Please design the cushion core for a wheelchair armrest. Forearms lie on it all day, and the rider also pushes up from it with up to 555 N on one hand, so it may not feel spongy.

Underneath is a stiff base, 314 mm long and 90 mm wide, with 30 mm corner radii. The core is glued to it. A leather cover of 1 mm goes over the top and down the sides, and has to finish in line with the base. Six cores a year are needed.

Comfort asks for thickness and the push-up asks for little of it. I settle on 15 mm: enough to take the hardness off the base under a resting forearm, and so little that a hand pushing up soon finds firm support.

The outline is the base's less the leather: 312 x 88 mm with 29 mm corners. A 10 mm radius round the top leaves no ridge along the forearm's inner side, and a flat strip 68 mm wide stays in the middle. Only 5 mm of upright edge remain, which the leather covers on its way down.

At six a year a foam mould would never pay. The core is routed from a slab, with a flat underside for the glue.

The model, in build123d:

```python
"""Arm foam."""

import math
from build123d import *

CLOTH = 1
ARM_PAD_LENGTH = 314
ARM_PAD_W = 90
ARM_PAD_H = 16
ARM_PAD_R = 30
ARM_PAD_EDGE = 11


def rounded(*corners):
    """A face through corners (x, y) or (x, y, radius)."""
    points, cuts = [Vector(*c[:2]) for c in corners], []
    for k, corner in enumerate(corners):
        p, r = points[k], corner[2] if len(corner) > 2 else 0
        a, b = (points[k - 1] - p).normalized(), (points[(k + 1) % len(points)] - p).normalized()
        half = math.acos(a.dot(b)) / 2
        cuts.append((p + a * (r / math.tan(half)), p + (a + b).normalized() * (r / math.sin(half) - r), p + b * (r / math.tan(half))) if r else (p,))
    return joined(cuts)


def joined(cuts):
    """Arcs of three points and single corners, joined by straight lines into a face that looks up."""
    edges = []
    for cut, following in zip(cuts, cuts[1:] + cuts[:1]):
        if len(cut) == 3:
            edges.append(Edge.make_three_point_arc(*cut))
        if (cut[-1] - following[0]).length > 1e-6:
            edges.append(Edge.make_line(cut[-1], following[0]))
    face = Face(Wire(edges))
    return face if face.normal_at().Z > 0 else -face


def oblong(x0, x1, y0, y1, r=0):
    return rounded((x0, y0, r), (x1, y0, r), (x1, y1, r), (x0, y1, r))


def pad(face, start, end, plane=Plane.XY, mode=Mode.ADD):
    """Extrudes a face between two heights over a plane."""
    extrude(plane.offset(start) * face, end - start, dir=plane.z_dir, mode=mode)


def block(x0, x1, y0, y1, z0, z1, r=0, mode=Mode.ADD):
    pad(oblong(x0, x1, y0, y1, r), z0, z1, mode=mode)


def soft_block(width, length, height, corner, edge, inset):
    with BuildPart() as body:
        block(inset - width / 2, width / 2 - inset, inset - length / 2, length / 2 - inset, 0, height - inset, corner - inset)
        fillet(body.edges().group_by(Axis.Z)[-1], edge - inset)
    return body.part


inset = CLOTH

result = soft_block(ARM_PAD_W, ARM_PAD_LENGTH, ARM_PAD_H, ARM_PAD_R, ARM_PAD_EDGE, inset)
```
